A hydraulic cylinder that works one jaw of a tree shear hangs from a 35 mm pin between two crossbar plates. This eye connects the cylinder's end cap to that pin. The plates are 28 mm apart and rounded to a radius of 42 mm about the pin; from there their lower edges run straight toward the middle of the shear, falling by 4.8°. The cap is 95 mm in diameter, too wide to enter between them, and must clear them as the cylinder swings by some 8°, from 2.3° to 10.5° outward of the vertical.

The pin turns in a hardened bush, 41 mm outside and 27 mm long, pressed into the eye. The cylinder pushes with 100 kN and pulls back with 75 kN, once per tree, in dirt and frost. We build 80 cylinders a year.

The cap must stay outside the crossbar plates, so I put the eye's foot 52 mm from the pin. That leaves 10 mm beyond their 42 mm radius for the weld and the swing. With the jaw open, the plates' lower edges close on the cap by 4.8° - 2.3° = 2.5° toward the middle; at the cap's inner edge this takes 47 × sin 2.5° = 2 mm and leaves 8 mm.

The piece is laser-cut from 25 mm S355, which welds directly to the cap. The 27 mm bush stands 1 mm proud on each side and does the rubbing in the 28 mm gap, not the eye.

A 48 mm outer radius leaves 27.5 mm of wall round the 41 mm seat. The return pull stresses it to 75 kN / (2 × 27.5 × 25) = 55 MPa. Straight flanks run from the circle to a flat foot 76 mm wide, which spreads the 100 kN thrust over 1,900 mm² of cap, or 53 MPa. The bush seat is reamed after welding, so that weld distortion does not spoil the press fit, and has a 1 mm lead-in.

The model, in build123d:

```python
"""Top eye."""

from math import acos, atan2, cos, degrees, dist, radians, sin
from build123d import *

def polar(r, angle, centre=(0, 0)):
    return centre[0] + r * cos(radians(angle)), centre[1] + r * sin(radians(angle))


def bearing(a, b):
    return degrees(atan2(b[1] - a[1], b[0] - a[0]))


LEAD = 1  # lead-in of bores and shaft ends
MAIN_PIN, EYE_PIN, SMALL_PIN = 40, 35, 25
JAW_SLEEVE = 60
SEAT = {JAW_SLEEVE: 68, MAIN_PIN: 48, EYE_PIN: 41, SMALL_PIN: 30}  # H7, for bushes
EYE_T = 25
JAW_EYE_R = 48
JAW_FOOT = 52


def lobes(*circles):
    """An outline of tangents, anticlockwise round circles (x, y, r); a negative radius is a hollow, 0 a corner."""
    normals = [bearing(a, b) - degrees(acos((a[2] - b[2]) / dist(a[:2], b[:2])))
               for a, b in zip(circles, circles[1:] + circles[:1])]
    with BuildSketch() as sketch:
        with BuildLine():
            for k, here in enumerate(circles):
                after, sweep_angle = circles[(k + 1) % len(circles)], (normals[k] - normals[k - 1]) % 360
                if here[2]:
                    middle = normals[k - 1] + (sweep_angle if here[2] > 0 else sweep_angle - 360) / 2
                    ThreePointArc(*(polar(here[2], a, here) for a in (normals[k - 1], middle, normals[k])))
                Line(polar(here[2], normals[k], here), polar(after[2], normals[k], after))
        make_face()
    return sketch.sketch


def bores(d, top, *centres):
    """Bored holes with a lead-in at the top face."""
    with Locations(*((x, y, top) for x, y in centres)):
        CounterSinkHole(d / 2, d / 2 + LEAD, counter_sink_angle=90)


r = JAW_EYE_R
foot = JAW_FOOT
bore = SEAT[EYE_PIN]
t = EYE_T
foot_half = 38

foot_half = foot_half or r
with BuildPart() as part:
    extrude(lobes((0, 0, r), (-foot_half, -foot, 0), (foot_half, -foot, 0)), t)
    bores(bore, t, (0, 0))

result = part.part
```
